Behind a robot's shoulders, the torso's back cover has a service opening that this panel closes. With x from the centreline and z from the floor, the opening's corners lie at x = ±16, z = 1288; ±58, 1274; ±128, 1418; and ±104, 1492. A lip of the back cover reaches 6 mm inside that edge, 3.3 mm below the torso's outer skin. The frame inside has four M4 threads, 9 mm deep and facing rearward: at x = ±50, z = 1335, and at x = ±76, z = 1391. From these threads to the torso's outer skin it is about 40 mm at the lower pair and 52 mm at the upper. It must come off without disturbing the back cover, shed rain and look like part of the torso. The yearly need is 50.

To come off alone, the panel has to hang on the frame and not on the back cover. Four bosses therefore reach inward from the skin to the frame's threads, about 40 and 52 mm long. Each is 10.5 mm thick and bored out to 7.8 mm down to a 3 mm floor, so short M4 screws clamp 3 mm of nylon, and not a long column that would creep loose.

The plate between them follows the torso's skin and lies flush with its neighbours. At 2.5 mm thick it stays 0.8 mm clear of the lip. Its outline is the opening's, drawn in by 0.6 mm on all sides. Water that enters this seam meets the lip behind it. Along the bottom and the lower sides it drains out again. Along the top and the upper sides the lip hangs down behind the panel, and through an open 0.8 mm gap water would run off the lip's free edge into the torso. Soft closed-cell foam tape, 3 mm wide and 1.5 mm thick, therefore shuts the gap there. It is stuck on the panel's inner face, 1 mm in from the edge, from the opening's corner at x = -128, z = 1418 over the top to the one at x = 128. The panel squeezes it against the lip, and water runs down outside it to the lower sides and out. The tape isn't stuck to the lip, so the panel still comes off freely.

Skin and deep bosses come out of the nylon powder printer as one piece. A mould for them would never pay at 50 a year. The panel is filled and painted, and then gets its tape.

CAD program (CadQuery, mm):

```python
"""Back panel."""

import math
import cadquery as cq

CLEAR = {2: 2.4, 2.5: 2.9, 3: 3.4, 4: 4.5, 5: 5.5, 6: 6.6, 8: 9}
HEAD_D = {2: 3.8, 2.5: 4.5, 3: 5.5, 4: 7, 5: 8.5, 6: 10, 8: 13}
SPINE_X = 50
SPINE_EDGES = (-25, 65)
BEAM_Z, BEAM_T, BEAM_EDGES = 1386, 10, (-30, 56)
WALL, SEAM = 2.5, 0.6


def centred(*rows):
    return tuple((z, -half, half, front, back, full) for z, half, front, back, full in rows)


TORSO = centred((1189, 85, -48, 93, 3), (1215, 91, -55, 96, 3), (1250, 101, -64, 99, 3), (1312, 121, -80, 105, 3), (1370, 143, -92, 111, 3.1), (1412, 163, -95, 113, 3.3),
                (1452, 170, -89, 111, 3.6), (1490, 169, -73, 100, 3.6), (1510, 156, -57, 87, 3.3), (1525, 112, -43, 69, 2.8), (1537, 66, -33, 55, 2.3), (1549, 42, -30, 51, 2))
TORSO_SPLIT = 12
BACK_PANEL = ((16, 1288, 60), (58, 1274, 8), (128, 1418, 8), (104, 1492, 8))
PANEL_SCREWS = [(SPINE_X, SPINE_EDGES[1], 1335), (76, BEAM_EDGES[1], BEAM_Z + BEAM_T / 2)]
POST_FLOOR = 3  # the wall under a screw's head
REACH = 200


def both_sides(half):
    """A whole outline from its half at +u."""
    return [(u, v) for u, v, _ in half] + [(-u, v) for u, v, _ in half[::-1]]


def inset(corners, by):
    """An anticlockwise outline drawn in on all sides."""
    out = []
    for before, here, after in zip(corners[-1:] + corners[:-1], corners, corners[1:] + corners[:1]):
        n, m = (cq.Vector(a[1] - b[1], b[0] - a[0], 0).normalized() for a, b in ((before, here), (here, after)))
        point = cq.Vector(here[0], here[1], 0) + (n + m) * (by / (1 + n.dot(m)))
        out.append((point.x, point.y))
    return out


def section(z, x0, x1, y0, y1, full, arcs=2):
    def curve(v):
        return math.copysign(abs(v) ** (2 / full), v)

    def place(t):
        return cq.Vector((x0 + x1) / 2 + (x1 - x0) / 2 * curve(math.cos(t)), (y0 + y1) / 2 + (y1 - y0) / 2 * curve(math.sin(t)), z)

    edges = []
    spans, sweep = 24 // arcs, 2 * math.pi / arcs
    for first in (math.pi / 4 + k * sweep for k in range(arcs)):
        fine = [place(first + k * sweep / 400) for k in range(401)]
        run = [0]
        for a, b in zip(fine, fine[1:]):
            run.append(run[-1] + (b - a).Length)
        points, i = [fine[0]], 0
        for k in range(1, spans):
            s = run[-1] * k / spans
            while run[i + 1] <= s:
                i += 1
            points.append(fine[i] + (fine[i + 1] - fine[i]) * ((s - run[i]) / (run[i + 1] - run[i])))
        points.append(fine[-1])
        ways = [(place(t + 0.001) - place(t - 0.001)).normalized() * (run[-1] / spans) for t in (first, first + sweep)]
        edges.append(cq.Edge.makeSpline(points, tangents=ways, parameters=list(range(spans + 1)), scale=False))
    return cq.Wire.assembleEdges(edges)


def even(rows, fewest):
    """Rows at even steps, on curves that pass through the given ones and never overshoot them."""
    steps = [math.hypot(b[0] - a[0], max(abs(v - u) for u, v in zip(a[1:5], b[1:5]))) for a, b in zip(rows, rows[1:])]
    rates = [[(v - u) / h for u, v in zip(a, b)] for a, b, h in zip(rows, rows[1:], steps)]
    slopes = [rates[0], *([2 * p * q / (p + q) if p * q > 0 else 0 for p, q in zip(a, b)] for a, b in zip(rates, rates[1:])), rates[-1]]
    out, count = [], min(max(round(sum(steps) / 18), fewest), 26)
    for i in range(count):
        s, k = i * sum(steps) / (count - 1), 0
        while k < len(steps) - 1 and s > steps[k]:
            s, k = s - steps[k], k + 1
        t, h = s / steps[k], steps[k]
        out.append([(1 + 2 * t) * (1 - t) ** 2 * a + t * (1 - t) ** 2 * h * p + t * t * (3 - 2 * t) * b + t * t * (t - 1) * h * q for a, b, p, q in zip(rows[k], rows[k + 1], slopes[k], slopes[k + 1])])
    return out


def body(rows, wall=0.0):
    """A smooth solid through the rows; with a wall, the room inside it, which runs past an open end."""
    rows = [list(r) for r in rows]
    if wall:
        def slope(k, i):
            low, high = given[max(k - 1, 0)], given[min(k + 1, len(given) - 1)]
            return (high[i] - low[i]) / (high[0] - low[0])

        given = rows
        rows = [[r[0], *(r[i] + wall * math.hypot(1, slope(k, i)) * (1 if i % 2 else -1) for i in range(1, 5)), r[5]] for k, r in enumerate(given)]
        rows[0][0] -= 1
        rows[-1][0] += 1
    return cq.Solid.makeLoft([section(*r) for r in even(rows, 10)])


def rods(x, y, z, diameter):
    """A pair of rods at either side, from y outwards."""
    return cq.Workplane("XZ", origin=(0, y, 0)).pushPoints([(x, z), (-x, z)]).circle(diameter / 2).extrude(-REACH)


def make_back_panel():
    # drawn without the foam tape, 3 x 1.5, on its inner face along the top and the upper sides
    piece = (
        cq.Workplane("XZ", origin=(0, TORSO_SPLIT, 0))
        .polyline(inset(both_sides(BACK_PANEL), SEAM))
        .close()
        .extrude(-REACH)
        .edges("|Y")
        .filter(lambda e: abs(e.Center().x) < 40)
        .fillet(BACK_PANEL[0][2] - SEAM)
        .edges("|Y")
        .filter(lambda e: abs(e.Center().x) > 40)
        .fillet(BACK_PANEL[1][2] - SEAM)
        .intersect(cq.Workplane(obj=body(TORSO)))
        .cut(cq.Workplane(obj=body(TORSO, WALL)))
    )

    # bosses from the seats out to the skin, each with a counterbored screw hole
    within = cq.Workplane(obj=body(TORSO, WALL / 2))
    for x, y, z in PANEL_SCREWS:
        piece = piece.union(rods(x, y, z, HEAD_D[4] + 3.5).intersect(within))
    for x, y, z in PANEL_SCREWS:
        piece = piece.cut(rods(x, y - 1, z, CLEAR[4])).cut(rods(x, y + POST_FLOOR, z, HEAD_D[4] + 0.8))
    return piece


result = make_back_panel()
```
